- Sheet for the two end sections of an alternator's stator stack, each 12 mm long. It carries alternating flux and holds the winding.
- Datum: the stator's axis.
- Housing seats: 160 mm bore, which centre the stack.
- Rotor: 116 mm outside, 12 poles, up to 10,000 rpm, so up to 1,000 Hz.
- Four M6 bolts run through the stack, 74.5 mm from the axis, at 45°, 135°, 225° and 315°.
- Three-phase winding with 36 coil sides, each of five turns of two 2.0 mm wires, plus a liner. The wires go in from the bore.
- Winding up to about 187 °C.
- 48 in each alternator, 1.44 million a year.

At 1,000 Hz eddy currents are the first worry, and their loss grows with the square of the thickness. So the sheet is 0.5 mm M400-50A, bought with insulation on both faces. At 1.44 million a year a progressive die makes it.

The 117 mm bore gives a 0.5 mm air gap, and the 159.9 mm outside slips into the seats. There are 36 slots, 5.4 mm wide and 11.3 mm deep. Of each slot's 60 mm², copper fills 31; liner, enamel and gaps take the rest. The 3 mm mouth passes a 2.0 mm wire but keeps most of the pole face whole. Teeth are about 5 mm wide at their narrowest.

The slots start at 0°, so each 6.6 mm bolt hole falls behind a tooth. That leaves 2.3 mm of steel to the nearest slots, and 2.1 mm to the rim.

The part in FreeCAD (millimetres):

```python
"""Core lamination. It centres in the housing seats; the wider sheets between the two end sections are another part."""

import FreeCAD as App
import Part
from FreeCAD import Vector

SEAT_R = 80
BOLT_CIRCLE = 74.5
BOLT_HOLE = 6.6
STATOR_BORE_R = 58.5
SHEET, SLOTS, SLOT_W, SLOT_FROM, SLOT_TO, SLOT_MOUTH = 0.5, 36, 5.4, 59.7, 71, 3

ORIGIN = Vector(0, 0, 0)
Z_AXIS = Vector(0, 0, 1)


def corner_edges(shape, x):
    """The two upright edges at the full slot width, at the given x."""
    corners = [Vector(x, y, SHEET / 2) for y in (-SLOT_W / 2, SLOT_W / 2)]
    return [e for e in shape.Edges if any(e.CenterOfMass.isEqual(c, 1e-4) for c in corners)]


def stator_slot():
    """A semi-closed stator slot along X, open into the bore."""
    half = [
        (STATOR_BORE_R - 2, SLOT_MOUTH / 2),
        (SLOT_FROM, SLOT_MOUTH / 2),
        (SLOT_FROM, SLOT_W / 2),
        (SLOT_TO, SLOT_W / 2),
    ]
    points = [Vector(x, y, 0) for x, y in [(x, -y) for x, y in half] + half[::-1]]
    slot = Part.Face(Part.makePolygon(points + points[:1])).extrude(Vector(0, 0, SHEET))
    slot = slot.makeFillet(1.5, corner_edges(slot, SLOT_TO))
    return slot.makeFillet(1, corner_edges(slot, SLOT_FROM))


CORE_LAMINATION_R = SEAT_R - 0.05
radius = CORE_LAMINATION_R

slot = stator_slot()
slots = [slot.rotated(ORIGIN, Z_AXIS, i * 360 / SLOTS) for i in range(SLOTS)]

bolt_hole = Part.makeCylinder(BOLT_HOLE / 2, SHEET, Vector(BOLT_CIRCLE, 0, 0))
bolt_holes = [bolt_hole.rotated(ORIGIN, Z_AXIS, 45 + i * 90) for i in range(4)]

sheet = (
    Part.makeCylinder(radius, SHEET)
    .cut(Part.makeCylinder(STATOR_BORE_R, SHEET))
    .cut(bolt_holes)
    .cut(slots)
)

result = sheet
Part.show(result)
```
